A car alarm remote needs the front half of its case, 100,000 a year, from moulds without slides or lifters. With x from the centre line, y from the ring end and z up from the seam, its rim matches a rear shell 40 mm long, with end arcs of R29 (ring) and R38, sides spreading 4.8° each from x = ±12.15 at y = 0, corners of R2.6 and four grip cuts (R3, 0.2 mm deep, 4.7 mm apart about y = 21.2) in each side; the rear shell's rebate for a lip is 0.9 mm deep and starts 0.95 mm in from the outline, but passes the ring slot on the inside, 0.65 mm from it; both shells share a 6.6 x 2.7 mm ring slot at y = 3.8, and 1.4 mm screws rise to z = 2.7 at (±10, 4.5) and (±12.6, 35.2). Inside, a board's top lies at z = 0.8 and a keymat's shoulder at z = 3.8; its pads, 20.3 and 17.9 mm wide, rise to z = 4.9 at y = 21.9 to 35.6, notched down to 32.9 round the lamp, and 8.6 to 21.8, parted by a V 2 mm wide, behind which the keymat has a channel 2.1 mm wide and 0.5 mm deep and, at y = 20.6, a 1.3 mm hole; a 5 x 2 mm lamp opening is needed at y = 36, and the shell must bear 50 N on its ring bar, 20 N on the V, and splashes.

Black ABS, injection moulded, takes the knocks and allows thin detail. Everything draws along z: the windows open toward the face, and the outer sides have 2° of draft.

The face is 1.2 mm thick and the sides 1.6 mm, which leaves room for an unbroken lip 0.8 mm deep that covers the seam against splashes. A boss 2.8 mm across at each screw has a 1.15 mm pilot hole.

Even with a 0.5 mm rib behind it, the V would reach about 55 MPa under 20 N, above the yield of ABS. It therefore also has a 1.4 mm post under its point, which stops 0.1 mm above the board and lands there when pushed.

The ring bar is left solid. Its section of about 3 x 2.3 mm sees 50 x 6.6 / 4 / 2.65 = 31 MPa, taken as simply supported.

CAD program (FreeCAD, mm):

```python
"""Front shell. Here z = 0 is the back of the closed case, so the seam lies at z = 5."""

import FreeCAD as App
import Part
from FreeCAD import Vector
from math import copysign, cos, hypot, radians, sqrt, tan

LENGTH = 40
THICK = 10
HALF_FOOT, SIDE_ANGLE = 12.15, 4.8  # half width where the sides would reach y = 0, and their spread
TOP_R, BOTTOM_R, CORNER_R = 38, 29, 2.6
BLEND = 2.3
NOSE_Y, NOSE_ANGLE, NOSE_BLEND = 6.6, 18, 1
SLOT_Y, SLOT_L, SLOT_W, SLOT_CHAMFER = 3.8, 6.6, 2.7, 0.3
SCALLOP_Y, SCALLOP_PITCH, SCALLOPS, SCALLOP_R, SCALLOP_DEPTH = 21.2, 4.7, 4, 3, 0.2
WALL, SIDE_WALL, TOWER_WALL, SEAM = 1.2, 1.6, 1.3, 5  # the sides are thicker, to take the lip
DRAFT, CORE_DRAFT, PLAY = 2, 1, 0.1
ROOF = THICK - WALL
UPPER_TIP, UPPER_LOW, UPPER_HIGH = (0, 21.7), (9.5, 24.4), (10.4, 34.8)
NOTCH_TOP, NOTCH_BEND, NOTCH_LOW = (5.1, 35.9), (3, 33.5), (0, 33.1)
LOWER_TIP, LOWER_LOW, LOWER_HIGH, LOWER_VEE = (0, 8.4), (8.4, 12), (9.2, 22.2), (0, 19.8)
WINDOW_R, WINDOW_CHAMFER = 0.5, 0.15
LAMP_Y, LAMP_L, LAMP_W = 36, 5, 2
SPINE_W, SPINE_H, SPINE_END = 1.7, 0.5, (10.2, 23.5)  # rib behind the V between the windows
PROP_Y, PROP_D = 20.6, 1.4  # post under the point of the V
LIP_IN = 1.05
LIP_H = 0.8
LIP_LEAD = 0.3
ROOT_R = 0.3
SCREWS = [(10, 4.5), (12.6, 35.2)]
SCREW_L = 5
HEAD_Z = 2.7
BOSS_D = 2.8
PILOT_D = 1.15
PILOT_LEAD = 0.2
TIP_ROOM = 0.6
BOSS_Z = SEAM - LIP_H
BOARD_Z = SEAM
BOARD_T = 0.8
BOARD_TOP = BOARD_Z + BOARD_T

# The slope at the ring end
NOSE_PLANE = App.Placement(Vector(0, NOSE_Y, THICK), App.Rotation(Vector(1, 0, 0), NOSE_ANGLE))


def half_width(y, inset=0):
    return HALF_FOOT + y * tan(radians(SIDE_ANGLE)) - inset / cos(radians(SIDE_ANGLE))


def mirrored(points):
    """A symmetric outline from its right half."""
    return points + [(-x, y) for x, y in reversed(points) if x]


def line(start, end):
    """A straight side: gives a point's depth inside it (to its left) and the inward direction."""
    start, end = Vector(*start), Vector(*end)
    inward = Vector(start.y - end.y, end.x - start.x).normalize()
    return lambda point: ((point - start).dot(inward), inward)


def arc(x, y, radius):
    """A round side, like line(); with a negative radius the inside is outside the circle."""
    centre, sign = Vector(x, y), copysign(1, radius)

    def side(point):
        out = point - centre
        return radius - sign * out.Length, out * (-sign / out.Length)

    return side


def straight(points):
    """The sides of a polygon."""
    return [line(start, end) for start, end in zip(points, points[1:] + points[:1])]


def rounded(sides, corners, radius, grow=0):
    """A counterclockwise wire with its corners rounded, then set out by grow.

    Each side starts near the corner of the same index; tangent sides just join.
    """
    joints = []
    for before, after, corner in zip(sides[-1:] + sides[:-1], sides, corners):
        at = Vector(*corner)
        turn = before(at)[1].cross(after(at)[1]).z
        if abs(turn) < 1e-6:
            joints.append([at - after(at)[1] * grow])
            continue
        # Step to the centre of the rounding, which is equally deep in both sides
        depth = copysign(radius, turn)
        for _ in range(10):
            (a, m), (b, n) = before(at), after(at)
            a, b = depth - a, depth - b
            det = m.x * n.y - m.y * n.x
            at = at + Vector((a * n.y - b * m.y) / det, (b * m.x - a * n.x) / det)
        m, n = before(at)[1], after(at)[1]
        reach = depth + grow
        joints.append([at - m * reach, at - (m + n).normalize() * reach, at - n * reach])

    edges = []
    for side, joint, following in zip(sides, joints, joints[1:] + joints[:1]):
        if len(joint) == 3:
            edges.append(Part.Arc(*joint).toShape())
        start, end = joint[-1], following[0]
        middle = (start + end) * 0.5
        depth, inward = side(middle)
        if abs(depth + grow) > 1e-6:
            edges.append(Part.Arc(start, middle - inward * (depth + grow), end).toShape())
        else:
            edges.append(Part.LineSegment(start, end).toShape())
    return Part.Wire(edges)


def shield(inset=0):
    """The case's outline, set in at the sides and the ends."""
    corners = mirrored([(half_width(y), y) for y in (0, LENGTH)])
    sides = straight(corners)
    sides[1] = arc(0, LENGTH - TOP_R, TOP_R)
    sides[3] = arc(0, BOTTOM_R, BOTTOM_R)
    return rounded(sides, corners, CORNER_R, -inset)


def oblong(y, length, width, grow=0):
    x, r = (length - width) / 2, width / 2 + grow
    return Part.Wire([
        Part.LineSegment(Vector(-x, y - r), Vector(x, y - r)).toShape(),
        Part.Arc(Vector(x, y - r), Vector(x + r, y), Vector(x, y + r)).toShape(),
        Part.LineSegment(Vector(x, y + r), Vector(-x, y + r)).toShape(),
        Part.Arc(Vector(-x, y + r), Vector(-x - r, y), Vector(-x, y - r)).toShape(),
    ])


def drafted(outline, z0, z1, draft_angle):
    """A prism that has the outline's size at z0 and narrows toward z1; outline(grow) gives the wire."""
    near = outline(0)
    far = outline(-abs(z1 - z0) * tan(radians(draft_angle)))
    near.translate(Vector(0, 0, z0))
    far.translate(Vector(0, 0, z1))
    return Part.makeLoft([near, far], True, True)


def cone(at, radius, z0, z1, draft_angle):
    """A round post that has the radius at z0 and narrows toward z1."""
    height = z1 - z0
    far = radius - height * tan(radians(draft_angle))
    return Part.makeCone(radius, far, height, Vector(at[0], at[1], z0))


def cones(points, radius, z0, z1, draft_angle):
    """A cone at each point and at its mirror image."""
    right = [cone(at, radius, z0, z1, draft_angle) for at in points]
    return right + [post.mirror(Vector(0, 0, 0), Vector(1, 0, 0)) for post in right]


def top_face(shape):
    return max(shape.Faces, key=lambda face: face.CenterOfMass.z)


def bottom_face(shape):
    return min(shape.Faces, key=lambda face: face.CenterOfMass.z)


def nose_face(shape):
    normal = NOSE_PLANE.Rotation.multVec(Vector(0, 0, 1))
    for face in shape.Faces:
        if isinstance(face.Surface, Part.Plane) and face.Surface.Axis.cross(normal).Length < 1e-5:
            return face


def inner_wires(face):
    outer = face.OuterWire
    return [wire for wire in face.Wires if not wire.isSame(outer)]


def shell_form(depth=0):
    """The shell's skin from the seam to its face, or the same form so much deeper under the face."""
    inset = depth * SIDE_WALL / WALL
    above = Part.makeBox(2 * LENGTH, 2 * LENGTH, THICK, Vector(-LENGTH, -LENGTH, -depth))
    above.Placement = NOSE_PLANE
    form = drafted(lambda grow: shield(inset - grow), SEAM, THICK - depth, DRAFT)
    return form.makeFillet(BLEND - inset, top_face(form).Edges).cut(above)


def ring_tower(grow=TOWER_WALL):
    """The wall round the key ring slot, run into the bar below it."""
    x, y = SLOT_L / 2, SLOT_Y + SLOT_W / 2
    corners = mirrored([(x, -y), (x, y)])
    return rounded(straight(corners), corners, SLOT_W / 2, grow)


def windows():
    """The sides and corners of the two key windows."""
    high, top, bend = Vector(*UPPER_HIGH), Vector(*NOTCH_TOP), Vector(*NOTCH_BEND)
    chord = top - high
    crown = (high + top) * 0.5 + Vector(-chord.y, chord.x).normalize() * sqrt(
        TOP_R**2 - (chord.Length / 2) ** 2
    )
    sag = bend.y - NOTCH_LOW[1]
    bowl_r = (bend.x**2 + sag**2) / (2 * sag)
    bowl = Vector(0, NOTCH_LOW[1] + bowl_r)
    # The flank leaves the bowl at a tangent and ends at the top of the notch
    to_centre, to_top = (bowl - bend).normalize(), top - bend
    flank_r = to_top.dot(to_top) / (2 * to_centre.dot(to_top))
    flank = bend + to_centre * flank_r

    upper = mirrored([UPPER_TIP, UPPER_LOW, UPPER_HIGH, NOTCH_TOP, NOTCH_BEND])
    upper_sides = straight(upper)
    upper_sides[2:7] = [
        arc(crown.x, crown.y, TOP_R),
        arc(flank.x, flank.y, -flank_r),
        arc(bowl.x, bowl.y, -bowl_r),
        arc(-flank.x, flank.y, -flank_r),
        arc(-crown.x, crown.y, TOP_R),
    ]
    lower = mirrored([LOWER_TIP, LOWER_LOW, LOWER_HIGH, LOWER_VEE])
    return [(upper_sides, upper), (straight(lower), lower)]


def spine(grow=0):
    """The band along the middle of the V between the key windows."""
    (x, y), middle = SPINE_END, (UPPER_TIP[1] + LOWER_VEE[1]) / 2
    rise = (y - middle) / x
    half = SPINE_W / 2 + grow * hypot(1, rise)
    x, y = x + grow, y + grow * rise
    points = mirrored([(0, middle - half), (x, y - half), (x, y + half), (0, middle + half)])
    return Part.makePolygon([Vector(px, py, 0) for px, py in points + points[:1]])


# The hollow, with a boss in each corner and the walled key ring slot left standing
hollow = shell_form(WALL)
posts = drafted(lambda grow: ring_tower(TOWER_WALL + grow), SEAM, THICK, -CORE_DRAFT).fuse(
    cones(SCREWS, BOSS_D / 2, SEAM, THICK, -CORE_DRAFT / 2)
)
hollow_skin = hollow.Shells[0]


def is_root(edge):
    """Whether a post meets the hollow's skin along the edge, above the seam."""
    middle = edge.valueAt((edge.FirstParameter + edge.LastParameter) / 2)
    point = Part.Vertex(middle)
    return (
        middle.z > SEAM + 0.01
        and point.distToShape(hollow_skin)[0] < 0.005
        and point.distToShape(posts)[0] < 0.005
    )


room = hollow.cut(posts)
room = room.makeFillet(ROOT_R, [edge for edge in room.Edges if is_root(edge)])

# The skin, with its nose and the key ring slot
shell = shell_form()
shell = shell.makeFillet(NOSE_BLEND, nose_face(shell).Edges)
shell = shell.cut(drafted(lambda grow: oblong(SLOT_Y, SLOT_L, SLOT_W, grow), SEAM, THICK, -CORE_DRAFT / 2))
shell = shell.makeChamfer(SLOT_CHAMFER, inner_wires(nose_face(shell))[0].Edges)
shell = shell.cut(room)

# Grip cuts in both sides
ys = [SCALLOP_Y + (i - (SCALLOPS - 1) / 2) * SCALLOP_PITCH for i in range(SCALLOPS)]
scallops = [(half_width(y, SCALLOP_DEPTH - SCALLOP_R), y) for y in ys]
shell = shell.cut(cones(scallops, SCALLOP_R, SEAM, THICK, -DRAFT))

# Unbroken lip with a lead-in, round the whole inside, with the key ring slot left outside
rim = bottom_face(shell)
seam, drop = Vector(0, 0, SEAM), Vector(0, 0, -LIP_H)
lip = Part.Face(shield(LIP_IN).translated(seam)).extrude(drop)
lip = lip.cut(Part.Face(ring_tower(LIP_IN - SIDE_WALL + TOWER_WALL).translated(seam)).extrude(drop))
uprights = [edge for edge in lip.Edges if edge.BoundBox.ZLength > LIP_H / 2]
lowest = min(edge.CenterOfMass.y for edge in uprights)
lip = lip.makeFillet(
    SIDE_WALL + ROOT_R - LIP_IN,
    [edge for edge in uprights if edge.CenterOfMass.y < lowest + 0.001],
)
lip = lip.common(rim.extrude(drop))
shell = shell.fuse(lip)
shell = shell.makeChamfer(LIP_LEAD, bottom_face(shell).OuterWire.Edges)

# Pilot holes of 0.8 d for the screws
shell = shell.cut(cones(SCREWS, PILOT_D / 2, BOSS_Z, HEAD_Z + SCREW_L + TIP_ROOM, CORE_DRAFT / 2))
mouths = [wire.Edges[0] for wire in inner_wires(bottom_face(shell)) if len(wire.Edges) == 1]
shell = shell.makeChamfer(PILOT_LEAD, mouths)

# Key and lamp windows
for sides, corners in windows():
    shell = shell.cut(
        drafted(lambda grow: rounded(sides, corners, WINDOW_R, grow), ROOF, THICK, -CORE_DRAFT)
    )
shell = shell.cut(drafted(lambda grow: oblong(LAMP_Y, LAMP_L, LAMP_W, grow), ROOF, THICK, -CORE_DRAFT))
face = top_face(shell)
shell = shell.makeChamfer(WINDOW_CHAMFER, [edge for wire in inner_wires(face) for edge in wire.Edges])

# The V is ribbed, and its post lands on the board when it is pushed
shell = shell.fuse(drafted(spine, ROOF, ROOF - SPINE_H, DRAFT))
prop = cone((0, PROP_Y), PROP_D / 2, BOARD_TOP + PLAY, ROOF, -CORE_DRAFT / 2)
shell = shell.fuse(prop)

result = shell
Part.show(result)
```
